The sleeve is the backbone of a robot joint's drive: it holds the motor and stands between gear and housing. Each arm has two, so 3,000 a year.

Datum: the housing's seat, z = 0, gear toward +z.
- Housing: Ø90 bore above the seat, Ø78.8 below it, twelve M3 on Ø84, a 2.5 mm dowel at 45°.
- Gear: Ø90, seated at z = 6, with a Ø68 centring bore 2.5 mm deep and the same screws. It must stay on when the drive is out of the housing; it has two spare holes at ±105°.
- Stator: Ø70 × 13, front face at z = −6, windings 5 mm longer at each end.
- Shaft: 25 × 37 × 7 bearing from z = 0, and a 25 × 32 × 4 seal from z = 8.5 that keeps gear grease out.
- Rear plate: at z = −27, with six M2 on Ø74. It carries the shaft's other bearing, and its Ø70 spigot, 1.5 mm long, centres it in the sleeve's bore.

The gear's peak torque is 107 N m. The stator's heat must get out.

Stator, bearing, seal and gear must share one axis, so all their seats belong in one turned piece. 6061-T6 cuts well and leads the stator's heat to the housing.

The barrel is 78 mm outside with a wall of 4 mm, just enough for M2 threads in its end. The stator is bonded in against a shoulder at z = −6. An 8 mm floor joins barrel and bearing seat. A nose rises from it to z = 12.5 and carries the seal, with a small lip between seal and bearing.

The flange is 6 mm thick and is clamped between gear and housing by the long M3 screws. Twelve at 3 kN hold 36 kN × 0.15 × 0.042 m = 227 N m by friction, twice the peak. Two extra M3 threads hold the gear on while the drive is on the bench. A pilot 2 mm high centres the gear, and one reamed hole takes the dowel that sets the drive's angle.

The model, in build123d:

```python
"""Motor sleeve 20."""

import math
from collections import namedtuple
from types import SimpleNamespace
from build123d import *

SLIP = 0.01
SHAFT_SEAL_WALL = 3.5
DOWEL_PRESS = 0.03
DOWEL_LEAD = 0.6
KEY_D = 2.5
FIT = 0.02  # play on the radius at pilots and bonded seats
SLEEVE_FLANGE, SLEEVE_WALL, SLEEVE_PILOT, SEAL_Z, SEAL_WIDTH = 6, 4, 2, 8.5, 4


def drive_size(**sizes):
    """One of the three joint drives. Its frame has z = 0 on the link's seat, and +z toward the output."""
    d = SimpleNamespace(**sizes)
    d.top = SLEEVE_FLANGE + d.ring  # under the heads of the mounting screws
    d.face = SLEEVE_FLANGE + d.length  # the reducer's output face
    d.stack_z = -1 - d.winding  # the stator's shoulder
    d.sleeve_end = d.stack_z - d.stack - d.winding - 3
    d.back = d.sleeve_end - d.bearing[2] - 1  # back of the brake plate
    d.sleeve_r, d.plate_screw_r = d.stator / 2 + SLEEVE_WALL, d.stator / 2 + SLEEVE_WALL / 2
    d.tail_r, d.pilot_r, d.recess_r = d.bearing[0] / 2 - 0.5, d.output / 2 - 1, d.flexspline / 2 + 0.8
    d.notch_r = d.board_r - 2.5  # where the leads pass the board
    d.cam = (d.face - 11, d.face - 5)  # the wave generator lies between these
    d.bolt_angles = [k * 360 / d.bolts for k in range(d.bolts)]
    d.tack_angles = [s * (90 + 180 / d.bolts) for s in (1, -1)]
    d.key_angle = 540 / d.bolts
    d.output_angles = [k * 360 / d.output_bolts for k in range(d.output_bolts)]
    return d


BIG_TAIL = dict(tail="large", bearing=(25, 37, 7), tube=15, shaft_bore=17, flats=22, cam_flats=22, nose=20, hub_teeth=30, circlip=(22.9, 1.2, 3, 4.4), pillar_r=27.5, magnet_r=(15.5, 22),
                board_r=34, dowel=3, dowel_angle=11.25, bolts=12, output_bolts=16, ring=20, lead_hole=5)
SIZE = {
    20: drive_size(outside=90, bolt_r=42, output=70, output_r=31, length=29, flexspline=51, stator=70, stack=13, winding=5, air_gap=51, rotor_bore=40, lead_r=31,
                   brake=56, brake_screw_r=25, **BIG_TAIL),
    17: drive_size(outside=80, bolt_r=37, output=60, output_r=27, length=26.5, flexspline=43, stator=60, stack=10, winding=4.5, air_gap=43, rotor_bore=33, lead_r=26.5,
                   brake=48, brake_screw_r=21, **BIG_TAIL),
    14: drive_size(outside=70, bolt_r=32, output=50, output_r=22, length=23.5, flexspline=35.4, stator=50, stack=8, winding=4, air_gap=35, rotor_bore=26, lead_r=22,
                   tail="small", bearing=(17, 26, 5), tube=12, shaft_bore=12.8, flats=15.2, cam_flats=15.4, nose=15, hub_teeth=20, circlip=(15.2, 1, 2.2, 3.7), brake=39, brake_screw_r=16.5,
                   pillar_r=22.5, magnet_r=(13.5, 19), board_r=28.5, dowel=2.5, dowel_angle=13, bolts=8, output_bolts=8, ring=15.5, lead_hole=4),
}
FLIP = Rot(180, 0, 0)
PITCH = {2: 0.4, 2.5: 0.45, 3: 0.5, 4: 0.7, 5: 0.8, 6: 1, 8: 1.25}
Bore = namedtuple("Bore", "at d depth kind through head sink pitch", defaults=("plain", True, None, 0, 0))


def circle(radius, angles, z=0):
    return [Rot(0, 0, a) * Pos(radius, 0, z) for a in angles]


def chamfered(profile):
    """A profile's corners; a third number at a corner is its chamfer."""
    points = []
    for before, p, after in zip(profile[-1:] + profile[:-1], profile, profile[1:] + profile[:1]):
        toward = lambda q: tuple(p[k] + (q[k] - p[k]) * p[2] / math.dist(p[:2], q[:2]) for k in (0, 1))
        points += [toward(before), toward(after)] if len(p) == 3 else [p]
    return points


def turned(profile):
    """A profile of (radius, z), revolved about z."""
    with BuildPart() as piece:
        with BuildSketch(Plane.XZ):
            with BuildLine():
                Polyline(*chamfered(profile), close=True)
            make_face()
        revolve(axis=Axis.Z)
    return piece.part


def bored(holes):
    """What drills, reamers and taps take away for these holes."""
    cutters = []
    for h in holes:
        r, pitch = h.d / 2, h.pitch or PITCH.get(h.d)
        mouth = [(h.head[0] / 2, 0.2), (h.head[0] / 2, -h.head[1]), (r, -h.head[1])] if h.head else [(h.sink / 2 + 0.2, 0.2), (r, r - h.sink / 2)] if h.sink else [(r, 0.2)]
        less, deeper = (pitch / 2, 2 * pitch) if h.kind == "tap" else (0.1, 0.5)
        run_out = [] if h.through or h.kind == "plain" else [(r - less, -h.depth), (r - less, -h.depth - deeper)]
        side = mouth + [(r, -h.depth)] + run_out
        cutters.append(h.at * turned([(0, 0.2), *side, (0, side[-1][1])]))
    return cutters


def sleeve_profile(size):
    d = SIZE[size]
    journal, seat, width = d.bearing[0] / 2, d.bearing[1] / 2 + SLIP, d.bearing[2]
    nose, end, pilot = journal + 7, SEAL_Z + SEAL_WIDTH, SLEEVE_FLANGE + SLEEVE_PILOT
    return [(d.stator / 2 + FIT, d.sleeve_end, 0.3), (d.sleeve_r, d.sleeve_end, 0.3), (d.sleeve_r, 0), (d.outside / 2, 0, 0.3), (d.outside / 2, SLEEVE_FLANGE, 0.3),
            (d.pilot_r - FIT, SLEEVE_FLANGE), (d.pilot_r - FIT, pilot, 0.4), (nose, pilot), (nose, end, 0.5), (journal + SHAFT_SEAL_WALL, end, 0.4), (journal + SHAFT_SEAL_WALL, SEAL_Z),
            (journal + 2.5, SEAL_Z), (journal + 2.5, width), (seat, width), (seat, 0, 0.4), (d.stator / 2 - 1, 0), (d.stator / 2 - 1, d.stack_z), (d.stator / 2 + FIT, d.stack_z)]


PLATE_ANGLES = range(30, 390, 60)


def sleeve_holes(size):
    d = SIZE[size]
    return ([Bore(at, 3.4, SLEEVE_FLANGE) for at in circle(d.bolt_r, d.bolt_angles, SLEEVE_FLANGE)]
            + [Bore(at, KEY_D - DOWEL_PRESS / 2, SLEEVE_FLANGE, "ream", sink=KEY_D + DOWEL_LEAD) for at in circle(d.bolt_r, [d.key_angle], SLEEVE_FLANGE)]
            + [Bore(at, 3, SLEEVE_FLANGE, "tap") for at in circle(d.bolt_r, d.tack_angles, SLEEVE_FLANGE)]
            + [Bore(at * FLIP, 2, 7, "tap", False) for at in circle(d.plate_screw_r, PLATE_ANGLES, d.sleeve_end)])


size = 20
profile = sleeve_profile(size)
holes = sleeve_holes(size)

with BuildPart() as piece:
    add(turned(profile))
    add(bored(holes), mode=Mode.SUBTRACT)

result = piece.part
```
